- Holds two M1.6 × 9 screws, each with a nylon locking patch, that clamp a microswitch to a plastic arm.
- The screws are 6.5 mm apart. They pass through the 5.8 mm thick switch and the 1 mm arm, and are driven from the switch's side.
- The arm has two parallel upright slots, 1.8 mm wide and 5.8 mm long, so that the switch can be slid by 2 mm each way.
- No tool can reach behind the arm once the robot is built.
- Room behind the arm: 13 mm along the line of screws, 8 mm across it for the whole slide, and 1.8 mm deep at the upper edge. A brace slants away downward from there, which leaves 2.4 mm at the screws when the switch is slid fully up, and more below.
- The joint shakes about twelve times a second under 0.4 N.
- 1,000 a year.

Two loose nuts would spin with nobody to hold them. One plate with both threads cannot turn, since each screw stops it from turning about the other, and it slides along the slots with the switch.

The plate is 11 × 3.5 × 1.6 mm. At 1.6 mm it fits the 1.8 mm depth and gives about four and a half turns of thread; the screws have 2.2 mm to spare past the arm, so they reach right through. Their ends stand 0.6 mm out of the plate and still clear the brace by 0.2 mm at the top of the slide, so longer screws must not be used. The 3.5 mm width leaves 0.95 mm beside each hole, and the length leaves 2.25 mm from hole centre to end, so the plate bears on the arm on both sides of each slot.

It is sawn from flat 303 stainless bar, drilled and tapped. Steel threads stand repeated setting, which plastic ones of this size would not. The nylon patches keep the screws from shaking loose in them.

The model, in build123d:

```python
"""Nut plate."""

from build123d import *

SENSOR_SCREW = (1.6, 9)
NUT_PLATE_L, NUT_PLATE_W, NUT_PLATE_T = 11, 3.5, 1.6  # one tapped plate is the nut of both its screws, so a driver alone sets it
SENSOR_HOLES = 6.5
BELOW = (Align.CENTER, Align.CENTER, Align.MAX)

with BuildPart() as plate:
    Box(NUT_PLATE_L, NUT_PLATE_W, NUT_PLATE_T, align=BELOW)
    with GridLocations(SENSOR_HOLES, 0, 2, 1):
        Hole(SENSOR_SCREW[0] / 2)

result = plate.part
```
